We need the front member of a sprung safety bumper on a rail car, the part that touches a person first. Its face must cover from 60 to 195 mm above the floor, hood included, over the hood's full width of 1,484 mm. The hood is 2 mm sheet that rises from the face's top edge at 9°, and has to be carried along that edge. Behind the face, two 40 mm rod sockets are welded on at 479 mm either side of the middle, 28 mm above the lower edge. A second 3 mm wall, 44 mm behind the face, is welded in round each socket, so that the rod's moment does not bend the face. Each rod has its own spring and slides in a guide on the car. Skids 40 mm across hang below, with their middles 95 mm behind the face. The springs push back with up to 250 N, and the contact may be anywhere along the face. Yearly need: 50.

Contact at an end of the face is the hard case. There 250 N, 263 mm outside the nearer rod, gives 66 N m at that rod. The two springs still push alike, so the guides must keep the beam square against 250 N at 742 mm from the middle, or 186 N m. Shared by both rods, that puts about 93 N m into the beam at the farther one; contact midway between the rods gives only 60 N m. A flat 3 mm strip 133 mm high would see 465 MPa and yield. With a 50 mm flange folded back along each edge, the same sheet sees about 23 MPa, and gives 0.14 mm between the rods when touched midway.

So it is a channel of 3 mm S235, laser-cut and folded. The upper flange is tilted by 9° and lies flat under the hood for welding. The face is 133 mm high, and the hood's edge brings it to 135. The outer bend radius of 6 mm leaves no sharp edge toward a shin. At 50 mm the lower flange ends 25 mm short of the skids. The beam is painted after the bumper is welded.

CAD program (FreeCAD, mm):

```python
"""Bumper beam. y = 0 is its face, and z = 0 its lower edge, 60 mm above the floor."""

import math
import FreeCAD as App
import Part
from FreeCAD import Vector

WIDTH = 1500
PLATE = 5  # thickness of the car's side plates
NOSE_LOW = 60
NOSE_HIGH = 195
HOOD_SLOPE = 9
BUMPER_W = WIDTH - 2 * PLATE - 6  # it slides in between the side plates
BUMPER_T = 3
BUMPER_FLANGE = 50
HOOD_T = 2


def folded(near, t, r=None):
    """Section of a folded sheet: one face runs through the points, and the metal and its bends lie to its left."""
    r = r or t
    ways = [(b - a).normalize() for a, b in zip(near, near[1:])]
    lefts = [Vector(0, -w.z, w.y) for w in ways]
    sides = []
    for depth in (0, t):
        side = []
        at = near[0] + lefts[0] * depth
        for p, a, b in zip(near[1:], lefts, lefts[1:]):
            centre = p + (a + b) * ((r + t) / (1 + a.dot(b)))
            start, middle, end = [centre - n * (r + t - depth) for n in (a, (a + b).normalize(), b)]
            side.append(Part.LineSegment(at, start).toShape())
            side.append(Part.Arc(start, middle, end).toShape())
            at = end
        side.append(Part.LineSegment(at, near[-1] + lefts[-1] * depth).toShape())
        sides.append(side)
    first = Part.LineSegment(near[0] + lefts[0] * t, near[0]).toShape()
    last = Part.LineSegment(near[-1], near[-1] + lefts[-1] * t).toShape()
    return Part.Face(Part.Wire(sides[0] + [last] + sides[1][::-1] + [first]))


def on_hood(along, below):
    """A point so far up the hood's slope, and so far under its top."""
    slope = App.Rotation(Vector(1, 0, 0), HOOD_SLOPE)
    return Vector(0, 0, NOSE_HIGH - NOSE_LOW) + slope.multVec(Vector(0, along, -below))


def under_hood(y):
    return NOSE_HIGH - NOSE_LOW + y * math.tan(math.radians(HOOD_SLOPE)) - HOOD_T / math.cos(math.radians(HOOD_SLOPE))


section = folded([on_hood(BUMPER_FLANGE, HOOD_T), Vector(0, 0, under_hood(0)), Vector(0, 0, 0), Vector(0, BUMPER_FLANGE, 0)], BUMPER_T)
beam = section.translated(Vector(-BUMPER_W / 2, 0, 0)).extrude(Vector(BUMPER_W, 0, 0))

result = beam
Part.show(result)
```
